A pipe tee on a chiller port passes the main coolant flow straight through and lets a smaller bypass flow leave at the side. Both ends of the run take R1/2 male threads (20.955 mm, pitch 1.814), wrenched 10.5 mm in, and the branch at 90° takes an R1/4 end (13.157 mm, pitch 1.337), wrenched 7.5 mm in; customers' R1/2 ends can have 13.2 mm of useful thread at the nominal gauge length, and 15 mm at the longest that ISO 7-1 allows. It sees water or 15% glycol at 10 bar, 15 bar on test, and must not rust; we need 6,000 a year at low cost from a shop that has no investment casting and cuts inside threads parallel.

Taper ends wedging into parallel mouths load this part more than pressure does: 15 bar puts only about 6 MPa into the socket wall. So I put bands at the mouths, 30 mm across on the run and 20 mm on the branch, and keep the sockets between them to 26.5 and 17.5 mm.

At 6,000 a year, machining from a block wastes too much 316, so the tee is forged solid, then bored and threaded. The dies part through both axes, and the steps between diameters slope so that the forging releases.

Each face is 24 mm from the centre. The run threads are 15 mm deep, which just takes the longest R1/2 end, with nothing to spare, so they must not be cut shorter, and the branch thread is 11 mm deep. Between the run's sockets the outside drops to a 24 mm waist, leaving 2.7 mm of wall around the 18.65 mm bore.

CAD program (build123d, mm):

```python
"""Tee."""

from collections import namedtuple
from build123d import *

Pipe = namedtuple("Pipe", "d core pitch gauge useful engaged")
HALF = Pipe(20.955, 18.65, 1.814, 8.2, 13.2, 10.5)
QUARTER = Pipe(13.157, 11.5, 1.337, 6, 9.7, 7.5)
BEVEL = 0.4  # chamfer where a thread ends
TEE_FACE = 24  # centre to each face
BAND_D, BAND_W = 30, 4.5
SOCKET_D = 26.5
WAIST_D, WAIST_L = 24, 14
BRANCH_D, BRANCH_BAND_D, BRANCH_BAND_W = 17.5, 20, 3.5
STEP_L, STEP_R, CROTCH_R, BAND_CHAMFER = 1.5, 1.5, 1.2, 0.8
RUN_THREAD, BRANCH_THREAD = 15, 11
AGAINST_X = Plane((0, 0, 0), x_dir=(0, 0, -1), z_dir=(0, 1, 0))


def section(points, plane=Plane.XZ):
    """Half section of a round feature, from (diameter, length) points."""
    with BuildSketch(plane) as half:
        with BuildLine():
            Polyline([(d / 2, z) for d, z in points], close=True)
        make_face()
    return half.sketch


def port(pipe, face, thread, depth):
    """Outline of a threaded port, inward from its face."""
    return [(0, face), (pipe.d + 2 * BEVEL, face), (pipe.d, face - BEVEL), (pipe.d, face - thread),
            (pipe.core, face - thread), (pipe.core, face - depth), (0, face - depth)]


def tee_outside(stock=0):
    """The solid tee: run along y, branch toward -x."""
    end, band, branch_band = TEE_FACE + stock, TEE_FACE - BAND_W, TEE_FACE - BRANCH_BAND_W
    half = [(WAIST_D, WAIST_L / 2), (SOCKET_D, WAIST_L / 2 + STEP_L), (SOCKET_D, band - STEP_L),
            (BAND_D, band), (BAND_D, end), (0, end)]
    with BuildPart() as tee:
        with BuildSketch() as run:
            add(section(half + [(d, -y) for d, y in reversed(half)], Plane.XY))
            fillet(run.vertices().filter_by_position(Axis.Y, -band, band), STEP_R)
        revolve(axis=Axis.Y)
        with BuildSketch(AGAINST_X) as branch:
            add(section([(0, 0), (BRANCH_D, 0), (BRANCH_D, branch_band - STEP_L), (BRANCH_BAND_D, branch_band),
                         (BRANCH_BAND_D, end), (0, end)], Plane.XY))
            fillet(branch.vertices().filter_by_position(Axis.Y, STEP_L, branch_band), STEP_R)
        revolve(axis=Axis.X)
        fillet(tee.edges(Select.NEW), CROTCH_R)
    return tee.part


# Forged, as the shop has no investment casting
with BuildPart() as tee:
    add(tee_outside())
    chamfer(tee.faces().filter_by(GeomType.PLANE).edges(), BAND_CHAMFER)
    run = port(HALF, TEE_FACE, RUN_THREAD, TEE_FACE)
    for way in (1, -1):
        revolve(section([(d, way * y) for d, y in run], Plane.XY), Axis.Y, mode=Mode.SUBTRACT)
    revolve(section(port(QUARTER, TEE_FACE, BRANCH_THREAD, TEE_FACE), AGAINST_X), Axis.X, mode=Mode.SUBTRACT)

result = tee.part
```
